Part wanted: something to keep a reducer's input hub from creeping off its motor shaft. A key takes the torque, so this part sees only thrust, at most 400 N along the axis.

Measure from the hub's end face. The hub is 32 mm across with a 19 mm bore, and its other end rests on a shoulder of the shaft. The shaft ends 0.5 mm inside that face and has an M6 thread in its centre. A slow-turning wall begins 5.5 mm beyond the face; it has a 26 mm hole on the axis, into which a screw head may stand.

Hub, shaft and part turn together at up to 3000 rpm in grease. Nothing may touch the wall. Each robot has two such drives, so we need 400 a year.

An M6 screw in the shaft's end is the natural anchor, and a plain disc under its head reaches out to the hub. It is laser cut from S235, tumbled and blackened.

At 25 mm across, it overlaps the 19 mm bore by 3 mm, except at the keyway, and stays inside the hub's 32. The 0.5 mm step means that it presses on the hub, not on the shaft. Its 6.6 mm hole is central, which keeps the disc balanced.

It is 3 mm thick and leaves 2.5 mm to the wall. Hard tightening would dish the disc, so the screw is set to about 1 kN with thread locker. This and the 400 N, at most 1400 N together, act about 6 mm outside the edge of the 10 mm screw head: 1400 × 6 / (π × 10) = 267 N mm per mm, and 6 × 267 / 3² = 178 MPa. S235 yields at 235 MPa, so the disc stays flat.

The model, in OpenSCAD:

```openscad
// End washer.

$fn = 96;

CLEARANCE_6 = 6.6;
WASHER_32 = [25, 3];
eps = 0.01;

// Holds a reducer's input hub on its motor's shaft.
module end_washer(d, thickness, hole_d) {
    difference() {
        cylinder(d = d, h = thickness);
        translate([0, 0, -eps])
            cylinder(d = hole_d, h = thickness + 2 * eps);
    }
}

end_washer(WASHER_32[0], WASHER_32[1], CLEARANCE_6);
```
